Wanted: a 178 mm propeller that turns clockwise seen from above and lifts a camera drone with 25 N at about 21,500 rpm. It sits on a 13 mm seat with fine radial ridges, over a 5 mm stud that rises 15 mm, and is clamped with 1,100 N by a nut 5.5 mm high with an 11.8 mm flange. The motor gives 0.31 N m at its peak. The next propeller's axis is 193 mm away. Pilots break propellers on grass and gravel, so 4,000 a year go on new aircraft alone, and the workshop's moulds fill no wall under 1 mm.

At full speed the blades' own pull matters more than the lift. A 2.3 g blade centred at 40 mm pulls about 460 N. Over some 33 mm² near the root that is 14 MPa on average. I estimate 39 MPa at the blend into the hub, against a yield of 62 for polycarbonate, and a spin test has to confirm it.

That is why the 14 mm hub is solid and the roots have a 1 mm blend. The blades thin from 3.3 mm at radius 11 to 1.4 mm at the tip. Toward the trailing edge a section stays at least 1.1 mm thick and rounds off only in its last 1.6 mm or less, so the mould fills.

Three blades with a pitch of 89 mm from radius 40 outward should give 24 N for 0.27 N m, 1 N under the target; about 2% more speed makes that up.

The hub is 7 mm high, and its bore is 5.05 mm. Its wall bulges: it is widest, 14 mm, at half its height and narrows to 13.8 mm at both ends, a draft of 1.5 degrees on average. If the hub widened all the way up at that draft, some 3.5 mm of its wall above a blade's trailing edge would overhang by about 0.09 mm and lock the upper mould half. The wall is a curve rather than two cones, so no ridge crosses the root blends. With the nut it uses 12.5 mm of the stud.

The model, in build123d:

```python
"""Propeller CW."""

import math
from build123d import *

BLADES, HUB_D, HUB_H, HUB_BORE, DRAFT = 3, 14, 7, 5.05, 1.5  # the hub is solid, since it carries the blades' pull
ROOT_BLEND, CAMBER, THICKEST_AT = 1, 0.06, 0.25
LAND, TAIL_L = 1.1, 1.6  # the shop's moulds fill no wall under 1, so a blade thins to its edge only over the last 1.6
CHORD_STEPS = 7  # points from the nose to the tail, close together round the nose
BLADE = [(3, 4.4, 4, -4.6, 2.1, 4.2), (7, 5.2, 4.5, -5.6, 1.7, 3.9), (11, 6.4, 5.5, -6.9, 1, 3.3), (16, 7.9, 6.7, -8.3, 0.2, 2.7), (22, 8.9, 7.5, -9.2, -0.3, 2.3),
         (30, 9.1, 7.5, -9.5, -0.5, 2), (40, 8.8, 6.8, -9, 0.5, 1.8), (50, 8.2, 6.3, -8.4, 1.6, 1.7), (60, 7.3, 5.9, -7.4, 2.4, 1.6),
         (70, 6, 5.6, -6.2, 3.1, 1.5), (78, 4.9, 5.4, -5, 3.6, 1.5), (84, 3.7, 5.3, -4, 4, 1.4), (87.3, 2.2, 5.1, -3.4, 4.2, 1.4),
         (89, -0.2, 4.9, -3.1, 4.4, 1.4)]

def camber_point(row, hand, s):
    """On the middle line of a section, at s of the chord behind the nose."""
    radius, lead_y, lead_z, trail_y, trail_z, _ = row
    chord = lead_y - trail_y
    return Vector(radius, hand * (lead_y - s * chord), lead_z + s * (trail_z - lead_z) + CAMBER * chord * 4 * s * (1 - s))


def blade_section(row, hand):
    """An aerofoil: an elliptical nose, a taper, and an ogival tail, which is short and round at the root."""
    radius, lead_y, _, trail_y, _, thickness = row
    tail_l = min(TAIL_L, (lead_y - trail_y) / 6, radius / 14)
    reach = 1 - tail_l / (lead_y - trail_y)
    slope = camber_point(row, hand, 1) - camber_point(row, hand, reach)
    land = LAND * slope.length / tail_l
    steps, points = range(-CHORD_STEPS, CHORD_STEPS + 1), []
    for k in steps:
        s = (k / CHORD_STEPS) ** 2
        if s < THICKEST_AT:
            depth = thickness * math.sqrt(1 - (1 - s / THICKEST_AT) ** 2)
        else:
            depth = thickness - (thickness - land) * ((s - THICKEST_AT) / (1 - THICKEST_AT)) ** 2
        points.append(camber_point(row, hand, s * reach) + (0, 0, math.copysign(depth / 2, k)))
    skin = Edge.make_spline(points, parameters=list(steps))
    tail = Edge.make_spline([skin @ 1, skin @ 0], [(skin % end) * 4 * slope.length for end in (1, 0)], parameters=[0, 1], scale=False)
    return Wire([skin, tail])


hand = -1

hub_end = HUB_D / 2 - HUB_H * math.tan(math.radians(DRAFT)) / 2  # radius at the seat and under the nut
blade = Solid.make_loft([blade_section(row, hand) for row in BLADE])
with BuildPart() as prop:
    with BuildSketch(Plane.back):  # on the side where the hub's seam falls between two blades
        with BuildLine():
            ThreePointArc((hub_end, 0), (HUB_D / 2, HUB_H / 2), (hub_end, HUB_H))  # widest at half height, so both mould halves draw off
            Polyline((hub_end, HUB_H), (0, HUB_H), (0, 0), (hub_end, 0))
        make_face()
    revolve(axis=Axis.Z)
    with PolarLocations(0, BLADES):
        add(blade)
    fillet(prop.edges(Select.NEW), ROOT_BLEND)
    Hole(HUB_BORE / 2)

result = prop.part
```
